The battery of a camera quadcopter lies on this tray and is slid in from the front. y runs forward from the aircraft's centre, x is from the middle, in mm.

The pack is 48 wide, 146 long and 33 high, weighs 520 g and normally lies from y = −47 to 99. Crews shift it forward or back to balance the aircraft. It rests on two rubber strips, 8 wide, at x = ±17, from y = −35 to 125. Two 20 mm straps go round pack and tray at y = 8 and 70.

The tray is held from below by two blocks, 28 × 10 mm, at y = 38 and −51, each with M3 threads at x = ±5. Between y = −46 and 46 it passes through openings 56 wide. A hard landing presses the pack down with 66 N. Outdoors; 500 a year.

A flat plate is enough if the part in front of the forward block is strong enough. It bears most when the pack is shifted forward to the tray's nose, at y = 125. Then 82 mm of pack overhangs: 0.45 N/mm × 82² / 2 = 1510 N mm. On a section 48 mm wide and 2 mm thick that gives 47 MPa, against about 100 MPa for phenolic laminate. So I rout it from 2 mm sheet.

The tray is as wide as the pack, so the straps pull straight down its sides, and it has 4 mm to spare each side in the openings. It runs from y = −60 to 125, which supports the strips to their front end; the pack meets no step when it slides in.

In front the tray widens to 66 mm, so a strap cannot slip off forward. The nose has a notch of 18 × 14 mm.

Three slots of 20 × 32 mm lie between the strips, clear of the blocks, and save weight. Four 3.2 mm holes take the block screws.

The model, in build123d:

```python
"""Battery tray."""

from build123d import *

THIN, THICK = 2, 3
M3_CLEAR = 3.2
BLOCK = 10
BLOCK_A = (-5, 5)
TRAY_REAR = -60
TRAY_NOSE = 125
TRAY_NECK = 96
NOSE_WIDTH = 66
NOSE_NOTCH = (18, 14)
TRAY_SLOTS, TRAY_SLOT = (-24, 13, 72), (20, 32)
BATTERY = (48, 146, 33)
TRAY_HANGER_Y = 46  # front face
GIMBAL_HANGER_Y = THICK - TRAY_HANGER_Y
TRAY_BLOCKS = (TRAY_HANGER_Y - THICK - BLOCK / 2, GIMBAL_HANGER_Y - THICK - BLOCK / 2)


def rounded(points, radius):
    with BuildSketch() as sketch:
        with BuildLine():
            FilletPolyline(*points, radius=radius, close=True)
        make_face()
    return sketch.sketch


def discs(points, d):
    with BuildSketch() as sketch:
        with Locations(*points):
            Circle(d / 2)
    return sketch.sketch


half, notch = BATTERY[0] / 2, TRAY_NOSE - NOSE_NOTCH[1]
right = [(half, TRAY_REAR), (half, TRAY_NECK), (NOSE_WIDTH / 2, notch), (NOSE_WIDTH / 2, TRAY_NOSE), (NOSE_NOTCH[0] / 2, TRAY_NOSE), (NOSE_NOTCH[0] / 2, notch)]
with BuildPart() as tray:
    with BuildSketch():
        add(rounded(right + [(-x, y) for x, y in reversed(right)], THIN))
        with Locations(*[(0, y) for y in TRAY_SLOTS]):
            SlotOverall(TRAY_SLOT[1], TRAY_SLOT[0], rotation=90, mode=Mode.SUBTRACT)
        add(discs([(x, y) for x in BLOCK_A for y in TRAY_BLOCKS], M3_CLEAR), mode=Mode.SUBTRACT)
    extrude(amount=THIN)

result = tray.part
```
